Positions are measured sideways from the robot's centreline, heights from the top of its floor.
- Ties the front ends of two drive brackets together and backs the front bumper.
- Brackets: 12 mm thick, centred at ±164 mm, each with an M6 thread in its front edge at height 10 mm.
- The body's front skin stands 20 mm ahead of those edges, and nothing may press on it.
- Floor below: 3 mm sheet. Bumper bolts, M6, come up through it at ±120 and ±311 mm. The inner two must end in this part; the outer two go on into posts above.
- Side arms rest on its top at ±311 mm, at height 20 mm.
- Load: a bump at 1 m/s, 33 J taken up in 30 mm of rubber. That is 1100 N on average, but the rubber's force climbs from nothing, so 2200 N rearward at the middle at its peak.
- Outdoors, splashed.
- 20 a year.

The neighbours leave a space 20 mm deep and 20 mm high, which stock square bar fills without any machining of its faces. The bump bends it between the brackets: 2200 N x 328 mm / 4 = 180 Nm. Over a section modulus of 20³ / 6 = 1333 mm³ that is 135 MPa, about half the yield of 6061-T6.

The bar is 642 mm long, so 10 mm remain beyond the outer holes' centres. The screws into the brackets are countersunk, because a head standing proud would push on the skin. At ±120 mm the bar is tapped M6 right through for the bumper. At ±311 mm it has plain 6.6 mm holes, so those bolts clamp arm, bar and floor together.

Sawing, then drilling, countersinking and tapping in one jig, is all the work it needs.

CAD program (CadQuery, mm):

```python
"""Front bar. Joins the drive brackets' front ends and backs the bumper; it lies along z, about its middle, which is 10 above the floor's top. x points ahead and y down."""

import cadquery as cq

RIGHT, LEFT = -1, 1
SIDES = (RIGHT, LEFT)
CLEAR = {3: 3.4, 4: 4.5, 5: 5.5, 6: 6.6, 8: 9}  # clearance holes, ISO 273 medium
CORNER_Y = 311
CORNER_BAR = 20
SINK = {6: 13.7}
FRONT_BAR_LENGTH = 2 * CORNER_Y + CORNER_BAR
BUMPER_END_Y = (-120, 120)
DRIVE_Y = 170
BRACKET_T = 12
BRACKET_Y = DRIVE_Y - BRACKET_T
BRACKET_MID_Y = BRACKET_Y + BRACKET_T / 2

result = (
    cq.Workplane("XY")
    .box(CORNER_BAR, CORNER_BAR, FRONT_BAR_LENGTH)
    .faces("<Y")
    .workplane(origin=(0, 0, 0))
    .pushPoints([(0, y) for y in BUMPER_END_Y])
    .hole(6)
    .faces("<Y")
    .workplane(origin=(0, 0, 0))
    .pushPoints([(0, s * CORNER_Y) for s in SIDES])
    .hole(CLEAR[6])
    .faces(">X")
    .workplane(origin=(0, 0, 0))
    .pushPoints([(0, s * BRACKET_MID_Y) for s in SIDES])
    .cskHole(CLEAR[6], SINK[6], 90)
)
```
